This tool folds into a pocket cutlery set and opens steel cans and crown caps, with 80 N on its working end. From its pivot axis, folded along +x, it swings out toward −y through 180 degrees, on a 5.46 mm bush, 1.34 mm long, between 16 mm washers. A spring pad presses in at y 5.3, its knee at x −2.3 and a 58 degree ramp toward +x; a 2.48 mm post at (5.2, 5.74) stops it shut, and open it must butt on the spring's end, at x −6.12 beyond y 8.5. Its own cap, 19.8 mm wide, starts 2.1 mm up; a fork passes over the rest, which leaves 3.5 mm of height above its underside and 50 mm of length; a fingernail must be able to start it. It is washed by hand, and 10,000 are made a year.

It can stay a flat piece: 1.5 mm 420 stainless, blanked, milled at the cams, hardened and ground.

A hook about 26 mm from the pivot catches under a can's rim or a crown cap, and a bevelled lip, reaching to about 43 mm, cuts the lid as the handle rocks. Between them a round throat, 6.6 mm wide, makes room for the rim. The hook's limb is the weakest place, 2.2 mm deep. 80 N acting 4.3 mm beyond it gives about 320 MPa with the edges rounded, well within hardened 420. The lip has a single 30 degree bevel.

Prying drives the tool past open, so a square shoulder 6.2 mm from the pivot takes the load on the spring's end. Beside it, a notch lets the spring's ramp drop in and hold the tool.

The nail nick is 0.6 mm deep and leaves 0.9 mm of steel. It lies about 34 mm out, for leverage. The tang is ground to 1.3 mm, so it turns freely.

The part in FreeCAD (millimetres):

```python
"""Opener."""

import FreeCAD as App
import Part
from FreeCAD import Vector
from math import cos, radians, sin, tan

BORE = 5.5
TOOL_T, TOOL_EDGE, SQUARE_R = 1.5, 0.4, 8.8  # within SQUARE_R the edges stay square, for the spring to bear on
TANG_T = 1.3  # within SQUARE_R both faces are ground to this, where the washers bear
TANG_R, TANG_FLAT = 6.3, 4.5
SHUT_CAM, OPEN_CAM = 32, 15  # degrees outboard of the pivot, as each meets the pad
SHUT_LEAD, OPEN_LEAD = 6, 22  # each cam stands so many degrees past the tail's end, and the open one rises above it
CAM_R, WAIST_X, NOTCH_X = 0.7, 0.5, 2.4  # the open cam is the wall of a notch, into which the pad drops
SHOULDER = 6.2  # open stop: it meets the spring's end
NECK_X, FLARE_X, FLARE_Y = 10.3, 7.6, 5.7
SPINE, NOSE_X, NOSE_R, POINT_X = 10.4, 37, 13, 43
HOOK_Y, THROAT_X, THROAT_Y, THROAT_R = 3.6, 19, -1.9, 3.3
HOOK_X, LIP_X, LIP_Y, LIP_ANGLE = 26.8, 29, -1, 30  # the hook's tip, which goes under a can's seam, and the cutting lip
NICK_X, NICK_Y, NICK_R, NICK_DEPTH = 6.5, 2.2, 12, 0.6  # nail nick: a lens, rounded out of a rhombus of these half diagonals
OPENER_NICK = (33.6, -6.6, 24)  # x, y, angle
TANG_SUNK = (TOOL_T - TANG_T) / 2


def on_tail(angle, lead, radius):
    """A corner at this angle round the pivot, on a line that touches the tang's tail lead degrees away."""
    reach = TANG_R / cos(radians(lead))
    return reach * cos(radians(angle)), reach * sin(radians(angle)), radius


def nick(x, y, angle):
    c, s = cos(radians(angle)), sin(radians(angle))
    return [(x + u * c - v * s, y + u * s + v * c, r) for u, v, r in ((NICK_X, 0, 0.8), (0, NICK_Y, NICK_R), (-NICK_X, 0, 0.8), (0, -NICK_Y, NICK_R))]


TAIL_FROM, TAIL_TO = 90 + SHUT_CAM + SHUT_LEAD, 270 + OPEN_CAM - OPEN_LEAD
TAIL = [on_tail(90 + SHUT_CAM, SHUT_LEAD, CAM_R), on_tail((TAIL_FROM + TAIL_TO) / 2, (TAIL_TO - TAIL_FROM) / 2, TANG_R),
        on_tail(270 + OPEN_CAM, OPEN_LEAD, CAM_R)]
TANG = [(FLARE_X, FLARE_Y, 0.8), (FLARE_X - 1, TANG_FLAT, 0.8), (WAIST_X, TANG_FLAT, 5), *TAIL, (NOTCH_X, -TANG_FLAT, 0.8), (SHOULDER, -TANG_FLAT, 0.8)]
THROAT = [(LIP_X - 1, THROAT_Y - THROAT_R, 3), (THROAT_X, THROAT_Y - THROAT_R, THROAT_R - 0.1), (THROAT_X, THROAT_Y + THROAT_R, THROAT_R - 0.1)]
HOOK = [(HOOK_X - 2.5, THROAT_Y + THROAT_R, 2), (HOOK_X, 0, 0.5), (HOOK_X - 1, HOOK_Y, 3)]
OPENER = [(NECK_X, HOOK_Y, 4), *TANG, (SHOULDER, -SPINE, 0.75), (NOSE_X, -SPINE, NOSE_R), (POINT_X, LIP_Y, 0.75), (LIP_X + 3, LIP_Y, 2), *THROAT, *HOOK]


def outline(corners):
    points = [Vector(x, y, 0) for x, y, r in corners]
    arcs = []
    for i, (x, y, r) in enumerate(corners):
        point = points[i]
        back = (points[i - 1] - point).normalize()
        ahead = (points(i + 1) if callable(points) else points[(i + 1) % len(points)]) - point
        ahead.normalize()
        half = back.getAngle(ahead) / 2
        inward = (back + ahead).normalize()
        arcs.append((point + back * (r / tan(half)), point + inward * (r / sin(half) - r), point + ahead * (r / tan(half))))
    edges = []
    for i, (start, middle, end) in enumerate(arcs):
        edges.append(Part.Arc(start, middle, end).toShape())
        edges.append(Part.LineSegment(end, arcs[(i + 1) % len(arcs)][0]).toShape())
    return Part.Face(Part.Wire(edges))


def finished(blank):
    """A tool with its edges rounded, but for those of the tang, and its pivot hole."""
    hub = Part.makeCylinder(SQUARE_R, 4 * TOOL_T, Vector(0, 0, -2 * TOOL_T))
    ground = Part.makeCylinder(SQUARE_R, TANG_T, Vector(0, 0, TANG_SUNK)).cut(Part.makeCylinder(BORE / 2, TOOL_T))
    rounded = blank.makeFillet(TOOL_EDGE, [e for e in blank.Edges if e.BoundBox.ZLength < TOOL_T / 2])
    return rounded.cut(hub).fuse(blank.common(ground))


width = TOOL_T / tan(radians(LIP_ANGLE))
opener = finished(outline(OPENER).extrude(Vector(0, 0, TOOL_T)))
opener = opener.cut(
    outline(nick(*OPENER_NICK)).extrude(Vector(0, 0, NICK_DEPTH)).translated(Vector(0, 0, TOOL_T - NICK_DEPTH))
)
section = [(width, -TOOL_T), (width, 2 * TOOL_T), (-2 * width, 2 * TOOL_T), (width, -TOOL_T)]
bevel = Part.Face(  # bevel of the lip
    Part.makePolygon([Vector(LIP_X, LIP_Y - TOOL_EDGE + y, z) for y, z in section])
).extrude(Vector(POINT_X - LIP_X, 0, 0))

result = opener.cut(bevel).removeSplitter()
Part.show(result)
```
